A sleeve full of magnets slides along a thin stainless cylinder tube. This part closes each end of the sleeve, bears on the tube and passes the drive force on.

- Tube: 26.4 mm outside, ground.
- Sleeve: aluminium, 37 mm bore, 40 mm outside. The part must stay in without screws.
- Inner end: presses on the magnet stack, 37 mm across.
- Outer end: pushes on a flat steel ring of 32 mm bore with up to 344 N. From stack to steel ring there is 19 mm.
- A rubber wiper, 34 mm across its seat and 3 mm deep there, must be held at the outer end. Its lip points outward and stands 2 mm past that end, inside the steel ring's bore.
- Side load 25 N each, up to 500 mm/s, 5 to 60 °C, greased for life.
- Make 4,000 a year.

Acetal slides well on ground steel and turns cleanly, so one flanged bush does all the jobs. It is 18.8 mm long.

The running bore is 26.6 mm over the first 12 mm. Pressure there is 25 / (26.6 x 12) = 0.08 MPa, which is low for acetal. Beyond it the bore opens to 28.4 mm, as a grease store. The wiper's seat, 34 x 3 mm, is cut in the outer end.

Pressing a plastic bush into a sleeve normally shrinks its bore. Here the press seat, 37.08 mm over 4 mm, starts 0.8 mm beyond the running bore, where the inside is already wide. The part over the running bore is a pilot of 36.95 mm, free at 20 °C.

That doesn't spare the bore altogether: 0.8 mm is short beside a 4 mm wall, so the squeeze runs on into the bore's end. At 60 °C acetal has outgrown the aluminium sleeve, and the seat is squeezed by 0.08 + 37 x 40 x 0.000087 = 0.21 mm. The bore's end can close by about as much. A running bore of 26.5 mm has only 0.20 mm of play on the tube at that heat, and may bind there. At 26.6 mm the play is 0.30 mm, and 0.30 - 0.21 = 0.09 mm is left.

A 40 mm flange, 2 mm thick, covers the sleeve's end. Thrust leaves through its face: 344 N on about 280 mm² is 1.2 MPa. Running bore, pilot and press seat come from one chucking.

The part in CadQuery (millimetres):

```python
"""Outer wear ring. A flanged bush that closes the sleeve: z = 0 bears on the stack, and the cup at the top holds the wiper."""

import cadquery as cq

TUBE_D = 26.4
BLOCK_L = 86
EDGE = 0.3
LEAD = 0.5
END_PLAY = 0.4  # of what lies trapped between two faces
RING_DEPTH = 5
SPACER_T = 2
SPACER_END = BLOCK_L / 2 - RING_DEPTH
MAGNETS, MAGNET_T, YOKE_T = 4, 5, 2.8  # in the stack, like poles facing
STACK_L = MAGNETS * MAGNET_T + (MAGNETS + 1) * YOKE_T
CARTRIDGE_L = 2 * (SPACER_END - SPACER_T) - END_PLAY  # sleeve, magnet stack and both wear rings float as one between two flat steel rings
WEAR_L, WEAR_FLANGE = (CARTRIDGE_L - STACK_L) / 2, 2  # outer wear ring
SLEEVE_D, SLEEVE_BORE = 40, 37
OUTER_D = SLEEVE_BORE - 0.05
WEAR_BORE, WEAR_RUN = TUBE_D + 0.2, 12  # still free on the tube at 60 C, when the press seat can close its end by 0.21
WEAR_PRESS_D, WEAR_PRESS_L = SLEEVE_BORE + 0.08, 4  # pressed in beyond the running bore, which is so squeezed less
WEAR_GREASE_D = 28.4  # grease room between running bore and wiper
WIPER_SEAT_D, WIPER_T = 34, 3


shoulder, grease_lead = WEAR_L - WEAR_FLANGE, (WEAR_GREASE_D - WEAR_BORE) / 2
land = shoulder - WEAR_PRESS_L
bush = (
    cq.Workplane("XZ")
    .polyline([
        (WEAR_BORE / 2 + LEAD, 0),
        (OUTER_D / 2 - LEAD, 0),
        (OUTER_D / 2, LEAD),
        (OUTER_D / 2, land - LEAD),
        (WEAR_PRESS_D / 2, land),
        (WEAR_PRESS_D / 2, shoulder),
        (SLEEVE_D / 2, shoulder),
        (SLEEVE_D / 2, WEAR_L - EDGE),
        (SLEEVE_D / 2 - EDGE, WEAR_L),
        (WIPER_SEAT_D / 2 + EDGE, WEAR_L),
        (WIPER_SEAT_D / 2, WEAR_L - EDGE),
        (WIPER_SEAT_D / 2, WEAR_L - WIPER_T),
        (WEAR_GREASE_D / 2, WEAR_L - WIPER_T),
        (WEAR_GREASE_D / 2, WEAR_RUN + grease_lead),
        (WEAR_BORE / 2, WEAR_RUN),
        (WEAR_BORE / 2, LEAD),
    ])
    .close()
    .revolve(360, (0, 0, 0), (0, 1, 0))
)

result = bush
```
